We need a bracket that holds the moving end of a drag chain above a robot's track carriage, 200 a year.

Take the midpoint between two M6 threads in the carriage's top as datum; they are 40 mm apart across the track. The chain's end plate has two matching 6.6 mm holes straight above them. Its underside lies 161 mm above the carriage, and the chain's own centre line is 25 mm higher. The chain is 80 mm wide. An M14 bulkhead coupling for the argon hose must also sit here, about 118 mm up, with its axis along the track and its nut within reach.

As the carriage starts and stops, the chain and its cables push or pull with up to 100 N along the track. The carriage ends 30 mm beyond the threads on one side.

Both screw pairs lie on the same vertical line, so a C-shaped strip suits: a foot, an upright and a top shelf, all from one laser-cut S235 blank with two bends. The open side leaves room for a hex key over the foot screws.

The strip is 80 mm wide, like the chain. The chain pulls 186 mm above the carriage, so 100 N bends the root of the upright with about 18 N m. In 4.76 mm sheet that gives 61 MPa (Z = 80 × 4.76² / 6 = 302 mm³) and 1 to 2 mm of movement, with the foot's own bending. A 3 mm sheet would move about four times as far.

Foot and shelf are 60 mm long, with their holes 40 mm from the upright's back. That ends the foot 20 mm past the screws, inside the carriage's edge. The coupling has a 14.4 mm hole in the upright, 118 mm up, open to both sides. The part is tumbled and powder-coated.

The part in build123d (millimetres):

```python
"""Chain post. z = 0 is the carriage's top and y = 0 the upright's back; the datum between the threads lies at (0, 40, 0). x runs across the track."""

import math
from typing import NamedTuple
from build123d import *

class Holes(NamedTuple):
    """Like holes in the face that looks toward out at level. kind: through, ream, pin (reamed, blind), flat (blind, flat floor), tap (blind) or nut (tapped through). sink: diameter and height of a counterbore above that face."""
    out: str
    level: float
    spots: list
    d: float
    depth: float
    kind: str = "through"
    sink: tuple = None


class Seat(NamedTuple):
    """A round machined seat: its floor at level, height of metal above that, the diameter that is already open, and its lead-in if it is a fit."""
    out: str
    level: float
    at: tuple
    d: float
    height: float
    rough: float = 0
    lead: float = None


class Flat(NamedTuple):
    """A milled face at level over box (u0, v0, u1, v1), with the height of metal above it and the radius of its corners."""
    out: str
    level: float
    box: tuple
    height: float
    corner: float = 32


def polar(r, angle, at=(0, 0)):
    return at[0] + r * math.cos(math.radians(angle)), at[1] + r * math.sin(math.radians(angle))


def grid(us, vs):
    return [(u, v) for u in us for v in vs]


def oblong(u0, v0, u1, v1, r):
    return [(u0 + r, v0 + r, r), (u1 - r, v0 + r, r), (u1 - r, v1 - r, r), (u0 + r, v1 - r, r)]


MID = (0, 0)
PITCH = {3: 0.5, 4: 0.7, 5: 0.8, 6: 1, 8: 1.25, 10: 1.5, 12: 1.75, 16: 2}  # ISO coarse threads
CLEAR = {3: 3.4, 4: 4.5, 5: 5.5, 6: 6.6, 8: 9, 10: 11, 12: 13.5, 16: 18}  # ISO 273 medium, but M16 has 18 instead of 17.5
SHEET = 3.04
UNION_HOLE = 14.4
BEAM = (101.6, 254, 6.35)
SLEEPER = (152.4, 19.05)
STRIP = (101.6, 19.05)
TIE = (101.6, 101.6, 4.76)
BEAM_TOP = SLEEPER[1] + BEAM[1]
STRIP_TOP = BEAM_TOP + STRIP[1]
SEAT_THICK = 3
RAIL_Z = STRIP_TOP + SEAT_THICK
BLOCK_HEIGHT = 42
CARRIAGE_Z = RAIL_Z + BLOCK_HEIGHT
CARRIAGE_THICK = 25.4
CARRIAGE_TOP = CARRIAGE_Z + CARRIAGE_THICK
CHAIN_X = -190
CHAIN_WIDTH = 80
CHAIN_HEIGHT = 50
CHAIN_RADIUS = 200
CHAIN_LOW = SLEEPER[1] + TIE[1] + SHEET + CHAIN_HEIGHT / 2
CHAIN_TOP = CHAIN_LOW + 2 * CHAIN_RADIUS
CHAIN_SCREWS = (-20, 20)
POST_Y, POST_FOOT, POST_SHEET, POST_UNION = 200, 60, 4.76, 118
POST_SPOTS = [(CHAIN_X + u, POST_Y + 40) for u in CHAIN_SCREWS]


def spot(axis, at, level):
    """The point at level along an axis, at a place across it."""
    u, v = at[:2]
    return Vector({"x": (level, u, v), "y": (u, level, v), "z": (u, v, level)}[axis[-1]])


def way(out):
    return spot(out, MID, -1 if out[0] == "-" else 1)


def on(out, at, level, turn=0):
    """The frame on a face that looks toward out; its x lies turn degrees from the first axis across."""
    return Plane(spot(out, at, level), spot(out, polar(1, turn), 0), way(out)).location


def outline_face(outline, axis="z", level=0):
    pairs = list(zip(outline, outline[1:] + outline[:1]))
    normals = [math.degrees(math.atan2(b[1] - a[1], b[0] - a[0]) - math.acos((a[2] - b[2]) / math.dist(a[:2], b[:2]))) for a, b in pairs]
    edges = []
    for (a, b), before, after in zip(pairs, normals[-1:] + normals, normals):
        swing = (after - before) % 360 - 360 * (a[2] < 0)
        if a[2]:
            edges.append(Edge.make_three_point_arc(*(spot(axis, polar(a[2], before + swing * k / 2, a), level) for k in range(3))))
        edges.append(Edge.make_line(spot(axis, polar(a[2], after, a), level), spot(axis, polar(b[2], after, b), level)))
    return Face(Wire(edges))


def pad(outline, axis, start, end, edge=0, draft=0):
    """An outline extruded along an axis, drafted toward its end and rounded there."""
    toward, face = spot(axis, MID, end - start).normalized(), outline_face(outline, axis, start)
    with BuildPart() as solid:
        extrude(face if face.normal_at().dot(toward) > 0 else -face, amount=abs(end - start))
        if draft:
            sides = [f for f in solid.faces() if abs(f.normal_at().dot(toward)) < 0.5]
            add(solid.solid().draft(sides, Plane(spot(axis, MID, start), z_dir=toward), draft), mode=Mode.REPLACE)
        if edge:
            fillet(solid.faces().sort_by(Axis((0, 0, 0), toward))[-1].edges(), edge)
    return solid.part


def corners(profile):
    """A turned profile as (radius, height), with its chamfers cut."""
    points, out = [Vector(p[0] / 2, p[1]) for p in profile], []
    for k, (p, here) in enumerate(zip(profile, points)):
        out += [here + (points[(k + step) % len(points)] - here).normalized() * p[2] for step in (-1, 1)] if len(p) > 2 else [here]
    return [(p.X, p.Y) for p in out]


def spun(profile, axis="z", at=MID, rounds=False):
    """A profile revolved about an axis. With rounds, its third numbers are radii."""
    across, along = spot(axis, (1, 0), 0), spot(axis, MID, 1)
    with BuildPart() as solid:
        with BuildSketch(Plane(spot(axis, at, 0), across, across.cross(along))) as half:
            Polygon(*corners([p[:2] for p in profile] if rounds else profile), align=None)
            for p in profile:
                if rounds and len(p) > 2:
                    fillet(half.vertices().sort_by_distance((p[0] / 2, p[1], 0))[0], p[2])
        revolve(axis=Axis(spot(axis, at, 0), along))
    return solid.part


def drill_depth(holes):
    """How deep the drill goes ahead of the tap or reamer in a blind hole."""
    return holes.depth + (1.5 if holes.kind == "pin" else 2.5 * PITCH[holes.d])


def cutters(cuts):
    """The room that faces, seats and holes take out of a piece."""
    out = []
    for cut in cuts:
        sense = -1 if cut.out[0] == "-" else 1
        if isinstance(cut, Flat):
            out.append(pad(oblong(*cut.box, cut.corner), cut.out, cut.level, cut.level + sense * (cut.height + 0.5)))
        elif isinstance(cut, Seat):
            lead = cut.lead or 0
            mouth = [(cut.d, cut.height - lead), (cut.d + 2 * lead + 0.4, cut.height + 0.2)] if lead else [(cut.d, cut.height + 0.2)]
            out.append(spun([(d, cut.level + sense * h) for d, h in [(0, 0), (cut.d, 0), *mouth, (0, cut.height + 0.2)]], cut.out, cut.at))
        else:
            top = [(0, cut.sink[1] + 0.5), (cut.sink[0], cut.sink[1] + 0.5), (cut.sink[0], 0), (cut.d, 0)] if cut.sink else [(0, 0.2), (cut.d, 0.2)]
            floor = -cut.depth - 0.2 * (cut.kind != "flat")
            end = [(cut.d, floor), (0, floor)]
            if cut.kind in ("tap", "pin"):
                core = round(cut.d - (0.2 if cut.kind == "pin" else PITCH[cut.d]) + 0.01, 1)
                end = [(cut.d, -cut.depth), (core, -cut.depth), (core, -drill_depth(cut)), (0, -drill_depth(cut) - 0.18 * core)]
            hole = spun(top + end)
            out += [on(cut.out, at, cut.level) * hole for at in cut.spots]
    return out


def machined(skin, rooms, cuts):
    """A blank or a casting's skin, less the rooms that cores leave, less what is machined away."""
    with BuildPart() as piece:
        add(skin)
        for room in rooms:
            add(room, mode=Mode.SUBTRACT)
        for cut in cuts:
            add(cutters([cut]), mode=Mode.SUBTRACT)
    return piece.part


def folded(line, thick, radius, start, end):
    """A strip bent along a middle line of (y, z) corners, from x = start to end."""
    with BuildPart() as strip:
        with BuildLine(Plane.YZ.offset((start + end) / 2)) as middle:
            FilletPolyline(*line, radius=radius + thick / 2)
        with BuildSketch(Plane(middle.wire() @ 0, (1, 0, 0), middle.wire() % 0)):
            Rectangle(end - start, thick)
        sweep(path=middle.wire())
    return strip.part


class Folded(NamedTuple):
    """A bent strip: its middle line, thickness, inner radius, width and holes."""
    line: list
    thick: float
    radius: float
    width: float
    cuts: list

    def part(self):
        return machined(folded(self.line, self.thick, self.radius, -self.width / 2, self.width / 2), [], self.cuts)


POST_HEIGHT = CHAIN_TOP - CHAIN_HEIGHT / 2 - CARRIAGE_TOP
POST_HOLES = grid(CHAIN_SCREWS, (POST_SPOTS[0][1] - POST_Y,))
CHAIN_POST = Folded([(POST_FOOT, POST_SHEET / 2), (POST_SHEET / 2, POST_SHEET / 2), (POST_SHEET / 2, POST_HEIGHT - POST_SHEET / 2), (POST_FOOT, POST_HEIGHT - POST_SHEET / 2)], POST_SHEET, 6, CHAIN_WIDTH,
                    [Holes("+z", level, POST_HOLES, CLEAR[6], POST_SHEET) for level in (POST_SHEET, POST_HEIGHT)] + [Holes("-y", 0, [(0, POST_UNION)], UNION_HOLE, POST_SHEET)])

result = CHAIN_POST.part()
```
